We need the vertical post of a sprung syringe clamp. The user lifts it, swings it aside and lets it down, many times a day.

Heights are from the top of the block that guides it. The guide is an 8.00 mm bore, 36 mm long from the top down. Below it a spring pulls the post down with 10 to 22 N through a loose seat: 8.1 mm bore, flange 1.5 mm thick, top face 92 mm down when the clamp rests. The seat must come off for assembly from below. The post may reach 100 mm down.

On top sit an M5-threaded spacer 8.5 mm high, a 1.5 mm arm, and a knob with an M5 thread 13 mm deep. The arm presses on the barrel 28.5 mm from the post's axis. Top parts get wet with 70% ethanol. 1,000 a year.

The post slides and turns in its bore and gets wet, so it is 303 stainless, turned and then ground to 7.96 mm. The 0.04 mm of play over a 36 mm guide keeps the arm from wagging.

Its top is an M5 stud, 20 mm long. Spacer and arm use 10 mm of it, which leaves 10 mm for the knob. The step from 8 mm to the stud is the shoulder that the spacer is screwed against. A 3.8 mm relief, 2 mm long, lets the thread end before that shoulder. It is the weakest section: even if it took the whole moment alone, the stress would be 22 × 28.5 / 5.39 = 116 MPa.

At the bottom a groove 7 mm across and 0.95 mm wide takes a snap-on E-clip under the seat, so the seat comes off once the clip is pulled. The post ends 97 mm down.

The part in build123d (millimetres):

```python
"""Clamp post."""

from build123d import *

PLAY = 0.04
POST_D = 8
LIFT = 32
GUIDE_L = 36
STUD_D = 5
STUD_L = 20
RELIEF_D = 3.8
RELIEF_W = 2
SLEEVE_L = 24
SEAT_T = 1.5
GROOVE_D, GROOVE_W, CLIP_T, POST_END = 7, 0.95, 0.9, 3.5  # for a DIN 6799 clip
SEAT_Z = -GUIDE_L - LIFT - SLEEVE_L
POST_L, GROOVE_Z = POST_END + SEAT_T - SEAT_Z, SEAT_Z - SEAT_T + GROOVE_W - CLIP_T


def outline(corners):
    """An upright face through corners (x, z) or (x, z, radius)."""
    with BuildSketch(Plane.XZ) as face:
        with BuildLine():
            Polyline(*[c[:2] for c in corners], close=True)
        make_face()
        for x, z, r in (c for c in corners if len(c) == 3):
            fillet(face.vertices().sort_by_distance((x, z, 0))[0], r)
    return face.sketch


def turned(corners):
    """A solid of revolution about z through corners (radius, z)."""
    with BuildPart() as part:
        revolve(outline(corners), Axis.Z)
    return part.part


r, stud, relief, groove = (POST_D - PLAY) / 2, STUD_D / 2, RELIEF_D / 2, GROOVE_D / 2

result = turned([(0, -POST_L), (r, -POST_L), (r, GROOVE_Z - GROOVE_W), (groove, GROOVE_Z - GROOVE_W), (groove, GROOVE_Z), (r, GROOVE_Z), (r, 0),
               (relief, 0), (relief, RELIEF_W), (stud, RELIEF_W), (stud, STUD_L - stud + relief), (relief, STUD_L), (0, STUD_L)])
```
